Two small servo motors lie across a robot's forearm, each driving a belt on its outer side. Each needs a mount that lets the belt be tightened; that makes 3,000 a year.

Take the motor's axis as datum, with x pointing away from the driven pulley. The motor is 40 mm square, with a 30 mm pilot 2.5 high and two M4 clearance holes opposite each other on a 46 mm circle, at 45°. Its screws come from the motor's side. The forearm has two M4 threads at (10, 36) and (10, -36), on bosses level with the motor's face. The room there is 84 mm high. The motor's pulley starts 5 mm above that face. The belt pulls with up to 150 N toward -x, and the motor must be able to move 1.5 mm either way.

Everything lies in one plane, so a flat plate does the job: 4 mm mild steel, laser cut, tapped and zinc plated. Four millimetres leaves 1 mm under the pulley and gives the motor's M4 screws a full diameter of thread in steel. Aluminium would give the same length in a weaker thread.

A 30.3 mm hole takes the pilot. The two fixing slots are 4.5 mm wide and run along the belt's pull, with 3 mm of travel. Once tight, two M4 at about 4 kN each hold 2 x 4,000 x 0.15 = 1,200 N by friction, eight times the belt's pull.

The plate is 42 mm wide round the motor and 82.4 mm high over the slotted ends, inside the 84 mm room. It is the same above and below the axis apart from the two motor threads.

The model, in OpenSCAD:

```openscad
// Wrist motor plate.

$fn = 96;

clear_4 = 4.5;

// motor
pilot = 30;
pcd = 46;
screw = 4;
holes = 2;

plate = 4;    // motor plate's thickness
tension = 3;  // its travel in the slots
wrist_plate_slots = [[10, -36], [10, 36]];

// circles (u, v, r), anticlockwise; a negative radius makes a hollow corner
wrist_plate_edge = [
    [-16.5, -16.5, 4.5], [-4, -28, -6], [7, -37, 4.2], [15, -37, 4.2], [16.5, -16.5, 4.5],
    [16.5, 16.5, 4.5], [15, 37, 4.2], [7, 37, 4.2], [-4, 28, -6], [-16.5, 16.5, 4.5]
];

// The heading of the straight from one circle (u, v, r) to the next.
function tangent(a, b) =
    atan2(b[1] - a[1], b[0] - a[0])
    + asin((a[2] - b[2]) / norm([b[0] - a[0], b[1] - a[1]]));

function wrap(angle) = angle - 360 * round(angle / 360);

// The points of the arc on circle c between two headings.
function arc(c, start, turn) =
    let (steps = max(1, ceil(abs(turn) / 360 * $fn)))
    [for (k = [0 : steps])
        let (h = start + turn * k / steps)
        [c[0] + c[2] * sin(h), c[1] - c[2] * cos(h)]];

// A closed run of arcs and tangents, anticlockwise round circles (u, v, r).
module outline(circles) {
    n = len(circles);
    polygon([
        for (i = [0 : n - 1])
            let (
                before = tangent(circles[(i + n - 1) % n], circles[i]),
                after = tangent(circles[i], circles[(i + 1) % n])
            )
            each arc(circles[i], before, wrap(after - before))
    ]);
}

module slot(d, travel) {
    hull()
        for (side = [-1, 1])
            translate([side * travel / 2, 0])
                circle(d = d);
}

module motor_holes() {
    for (k = [0 : holes - 1])
        rotate(45 + 360 * k / holes)
            translate([pcd / 2, 0])
                circle(d = screw);
}

linear_extrude(height = plate)
    difference() {
        outline(wrist_plate_edge);
        for (p = wrist_plate_slots)
            translate(p)
                slot(clear_4, tension);
        circle(d = pilot + 0.3);
        motor_holes();
    }
```
